Over the ram of a portable bench press for coin cells, a crosspiece carries the upper die and passes its thrust to two columns; it must not yield at 34 kN. Taking the ram's axis as datum (x right, y back), the 23.5 mm columns stand at (-42, 42) and (42, -42), enter the underside by 2 mm and are held by M14 cap screws from above, while the die has a 23.5 mm pilot, 2 mm long, on the axis, a 60 mm foot against the underside and an M10 cap screw. The operator loads cells with tweezers from the front left, which should stay open, and wipes up spilt electrolyte; 300 a year.

Bending sets the thickness. Each column pulls 17 kN at 59.4 mm from the axis, which makes 1,010 N m at the middle. In 22 mm of 6061-T6, with the die's bores taken out, the section there is about 4,900 mm³, so it sees 206 MPa against a yield of about 240. At 20 mm thick it would see about 249 and yield. Aluminium keeps the carried press light.

I mill it as a 114 mm square with two opposite corners cut off. That leaves a band about 79 mm wide from column to column and opens the front left for the hand.

Both column sockets and the die's pilot bore are 23.5 mm and open downwards, so one tool cuts all three in one set-up and they stay in line. The screw heads sink below the top face. Under each M14 head 5.8 mm of metal remains: 17,000 / (π x 21 x 5.8) = 44 MPa in shear. The beam is anodised.

CAD program (build123d, mm):

```python
"""Beam."""

from build123d import *

LOOSE = 0.5  # between faces that must not touch
BREAK = 0.3
EDGE = 0.5
BEVEL = 1
COLUMN_XY, COLUMN_D = 42, 23.5
COLUMNS = [(-COLUMN_XY, COLUMN_XY, -43), (COLUMN_XY, -COLUMN_XY, 31)]  # x, y, turn of the spanner flats
BEAM_T = 22
BEAM_SQUARE = 114
BEAM_SIDE = 56
BEAM_EDGE = 0.7
BEAM_RECESS, DIE_PILOT_D, DIE_PILOT_L = 2, COLUMN_D, 2  # three bores of one size and set-up locate the columns and the upper die
BEAM_SCREW = 14
BEAM_SINK_D = 23
BEAM_SINK = 14.2
DIE_SCREW = 10
DIE_SINK_D = 18
DIE_SINK = 10.2
CLEARANCE = {4: 4.5, 10: 11, 14: 15, 16: 17}
UP = (0, 0, 1)


def outline(points, at=(0, 0, 0), way=UP):
    corners = [Vector(p[0] / 2, p[1]) for p in points]
    path = []
    for k, (point, corner) in enumerate(zip(points, corners)):
        beside = corners[k - 1], corners[(k + 1) % len(corners)]
        path += [corner + (other - corner).normalized() * point[2] for other in beside] if len(point) > 2 else [corner]
    frame = Plane(origin=at, z_dir=way)
    with BuildSketch(Plane(origin=at, x_dir=frame.x_dir, z_dir=-frame.y_dir)) as half:
        Polygon(*path, align=None)
    return half.sketch


def step(d, start, end):
    return [(d, start), (d, end)]


def bore(at, way, points):
    """Cuts a hole of that outline, (diameter, depth), into the part being built."""
    closed = [(0, points[0][1]), *points] + ([(0, points[-1][1])] if points[-1][0] else [])
    revolve(outline(closed, at, way), Axis(at, way), mode=Mode.SUBTRACT)


def circles(builder, d, z):
    """The round edges of that diameter at that height."""
    return builder.edges().filter_by(GeomType.CIRCLE).filter_by(lambda edge: abs(2 * edge.radius - d) + abs(edge.arc_center.Z - z) < 0.001)


half, cut = BEAM_SQUARE / 2, BEAM_SQUARE / 2 - BEAM_SIDE
with BuildPart() as beam:
    with BuildSketch() as plan:
        Polygon((-half, half), (-half, cut), (cut, -half), (half, -half), (half, -cut), (-cut, half), align=None)
        chamfer(plan.vertices().filter_by(lambda corner: abs(corner.X + corner.Y) < EDGE), BEVEL)  # the square corners outside the columns
    extrude(amount=BEAM_T)
    chamfer(beam.edges().filter_by(Plane.XY), BEAM_EDGE)
    with Locations(*[(x, y, BEAM_T) for x, y, _ in COLUMNS]):
        CounterBoreHole(CLEARANCE[BEAM_SCREW] / 2, BEAM_SINK_D / 2, BEAM_SINK)
    with Locations((0, 0, BEAM_T)):
        CounterBoreHole(CLEARANCE[DIE_SCREW] / 2, DIE_SINK_D / 2, DIE_SINK)
    chamfer(circles(beam, BEAM_SINK_D, BEAM_T) + circles(beam, DIE_SINK_D, BEAM_T), BREAK)
    for x, y, _ in COLUMNS:
        bore((x, y, 0), UP, step(COLUMN_D, 0, BEAM_RECESS))
    bore((0, 0, 0), UP, step(DIE_PILOT_D, 0, DIE_PILOT_L + LOOSE))

result = beam.part
```
